The motor of a screw actuator pokes out through the front of a robot's arm and needs a cover against rain and knocks. The arm's front plate has an opening 70 mm wide and 210 mm long; measured from its lower end, four M5 threads lie at 30 mm below and 220 mm above, 30 mm either side of the centre line. The motor case is 68 mm wide, stands up to 11 mm proud of the plate, and rocks a few degrees as the arm moves; 30 covers are needed a year.

The cover must clear a moving motor and survive being driven into things. For 30 a year I mill it from a 6061 block, which needs no tool and gives solid ends for the screws.

It is 86 mm wide, 270 mm long and 22 mm high. The pocket is 78 mm wide and 19 mm deep, so the motor has 5 mm at each side and 8 mm in front. The roof is then 3 mm thick and the long walls 4 mm.

The ends are left 18 mm thick. They take the four M5 cap screws in counterbores 8 mm deep, so no head stands out to catch on wire or branches. The pocket's 9 mm corner radius suits a stout cutter, and the outer corners have 10 mm. The cover is powder coated.

The arm is open at the back, so when it leans far forward rain runs into the pocket. Without a drain it can fill the pocket's 19 mm, with the motor standing in it. So the roof has a 6 mm hole on the centre line, 22 mm from the cover's lower end, which is 1 mm clear of the pocket's end wall.

The part in build123d (millimetres):

```python
"""Link cover. The bulge over the elbow actuator's motor.

X = 0 is the outer face of the arm's front plate, and -X points forward; the opening's lower end is at Z = 170.
"""

from build123d import *

CLEARANCE = {3: 3.4, 4: 4.5, 5: 5.5, 6: 6.6, 8: 9, 10: 11, 12: 13, 16: 16.5}  # ISO 273, but M16 is closer
CAP_HEAD = {3: 5.5, 4: 7, 5: 8.5, 6: 10, 8: 13, 10: 16, 12: 18}  # ISO 4762
COVER_Z, COVER_W, COVER_H, COVER_SCREWS = (130, 400), 86, 22, [(y, z) for y in (-30, 30) for z in (140, 390)]
FACING = {"+Z": (0, 0, 0), "-Z": (180, 0, 0), "+Y": (-90, 0, 0), "-Y": (90, 0, 0), "+X": (0, 90, 0), "-X": (0, -90, 0)}
BELOW = (Align.CENTER, Align.CENTER, Align.MAX)


def spots(face, level, points=((0, 0),)):
    """Places on a face that looks along an axis; each point gives the other two coordinates. Their Z points out of the face."""
    k = "XYZ".index(face[1])
    return [Location((*p[:k], level, *p[k:]), FACING[face]) for p in points]


def panel(us, vs, r=0, mode=Mode.ADD):
    with Locations(((us[0] + us[1]) / 2, (vs[0] + vs[1]) / 2)):
        if r:
            RectangleRounded(us[1] - us[0], vs[1] - vs[0], r, mode=mode)
        else:
            Rectangle(us[1] - us[0], vs[1] - vs[0], mode=mode)


def holes(places, d, depth):
    with Locations(*places):
        Cylinder(d / 2, depth, align=BELOW, mode=Mode.SUBTRACT)


def passages(places, size, depth):
    holes(places, CLEARANCE[size], depth)


def counterbored(places, size, depth, head):
    passages(places, size, depth)
    holes(places, CAP_HEAD[size] + 1, head)


with BuildPart() as cover:
    with BuildSketch(Plane.YZ):
        panel((-COVER_W / 2, COVER_W / 2), COVER_Z, 10)
    extrude(amount=-COVER_H)
    with BuildSketch(Plane.YZ):
        panel((4 - COVER_W / 2, COVER_W / 2 - 4), (COVER_Z[0] + 18, COVER_Z[1] - 18), 9)
    extrude(amount=3 - COVER_H, mode=Mode.SUBTRACT)
    counterbored(spots("-X", -COVER_H, COVER_SCREWS), 5, COVER_H, 8)
    holes(spots("-X", -COVER_H, [(0, COVER_Z[0] + 22)]), 6, COVER_H)  # drain

result = cover.part
```
